Inside a robot's head, one frame joins the face to the servo that tilts the head sideways. All positions are from the tilt axis, which runs front to back: x to the robot's left, y backward, z up.

- Servo top: a flat face at z 10, with M2 threads at x -3 and 14, y ±10.
- Face shell: four bosses end on the plane y -19, at x ±20, z 54 and 84. Screws of 2.9 mm enter them from behind.
- Tilt stop: an M5 screw at x 0, z 26 must reach steel prongs that lie from y -22.8 to -24.8. It bears 237 N.
- A hand may press the crown with 150 N straight down, at y 6, z 133, while the whole head leans 28 degrees back.

20 a year, indoors.

Leaning back is the hard case. The 150 N then has 132 N along the head and 70 N across it. About the plate just above the bend this makes 132 x 23.5 + 70 x 117 = 11.3 N m. A plate 56 wide and 3 thick has 84 mm³, so the stress is about 135 MPa, and barely more at the stop screw's hole. Aluminium 5052-H32 yields near 190, and 2 mm would give 300. So it is 3 mm.

The frame is laser-cut and bent once to an angle. Of the four 2.4 mm holes for the servo's screws, the front two begin only 1.8 mm from the bend, which would pull them out of round, so these two are drilled after bending. The foot, 37 mm long, lies on the servo. The upright plate, 82 mm high over all, has its front face on the bosses' plane. Four 3.4 mm holes take the face's screws.

The stop screw is tapped into the plate itself. An M5 x 10 put in from behind stands 7 mm out in front and passes the prongs by just over 1 mm. The prongs load it only about 5 mm from the plate.

CAD program (FreeCAD, mm):

```python
"""Head frame. The origin is the head's centre, 6 mm behind and 34 mm above the brief's origin on the tilt axis."""

import math

import FreeCAD as App
import Part
from FreeCAD import Vector

PLATE = 3
CLEAR = {2: 2.4, 2.5: 2.9, 3: 3.4, 4: 4.5, 5: 5.5, 6: 6.6, 8: 9}
SMALL_WIDTH = 20
SMALL_THREAD = 2
SMALL_SIDE_MOUNTS = [(y, z) for y in (3, -14) for z in (-10, 10)]
NOD_STOP_R = 26
NOD_STOP_D = 5
HEAD_CENTRE = (0, 6, 34)  # from the brief's origin on the tilt axis
FACE_SCREWS, HEAD_PLATE_Y, HEAD_PLATE_W = [(x, z) for x in (-20, 20) for z in (20, 50)], -25, 56
THROUGH = 2000


def bore(start, direction, d):
    """A hole right through the piece."""
    return Part.makeCylinder(d / 2, THROUGH, start, direction)


def bent(x, foot_end, foot_z, plate_y, top, t):
    """The section of a bent sheet: a foot along y and a plate up along z, with an inner bend radius of t."""
    outer = 2 * t
    cy, cz = plate_y + outer, foot_z + outer

    def arc(r):
        k = r * math.sqrt(0.5)
        return Part.Arc(Vector(x, cy, cz - r), Vector(x, cy - k, cz - k), Vector(x, cy - r, cz))

    points = [
        (Vector(x, foot_end, foot_z), Vector(x, cy, foot_z)),
        (Vector(x, plate_y, cz), Vector(x, plate_y, top)),
        (Vector(x, plate_y, top), Vector(x, plate_y + t, top)),
        (Vector(x, plate_y + t, top), Vector(x, plate_y + t, cz)),
        (Vector(x, cy, foot_z + t), Vector(x, foot_end, foot_z + t)),
        (Vector(x, foot_end, foot_z + t), Vector(x, foot_end, foot_z)),
    ]
    lines = [Part.LineSegment(a, b).toShape() for a, b in points]
    edges = [lines[0], arc(outer).toShape()] + lines[1:4] + [arc(t).toShape()] + lines[4:]
    return Part.Face(Part.Wire(edges))


HEAD_FOOT_Z = SMALL_WIDTH / 2 - HEAD_CENTRE[2]
ROLL_SERVO_SCREWS = [(-y, z - HEAD_CENTRE[1]) for y, z in SMALL_SIDE_MOUNTS]
NOD_STOP_AT = (0, NOD_STOP_R - HEAD_CENTRE[2])

top = max(z for x, z in FACE_SCREWS) + 8
frame = bent(-HEAD_PLATE_W / 2, 12, HEAD_FOOT_Z, HEAD_PLATE_Y, top, PLATE).extrude(Vector(HEAD_PLATE_W, 0, 0))

holes = [bore(Vector(x, y, -THROUGH / 2), Vector(0, 0, 1), CLEAR[SMALL_THREAD]) for x, y in ROLL_SERVO_SCREWS]
holes += [bore(Vector(x, -THROUGH / 2, z), Vector(0, 1, 0), CLEAR[3]) for x, z in FACE_SCREWS]
holes.append(bore(Vector(NOD_STOP_AT[0], -THROUGH / 2, NOD_STOP_AT[1]), Vector(0, 1, 0), NOD_STOP_D))
for hole in holes:
    frame = frame.cut(hole)

result = frame
Part.show(result)
```
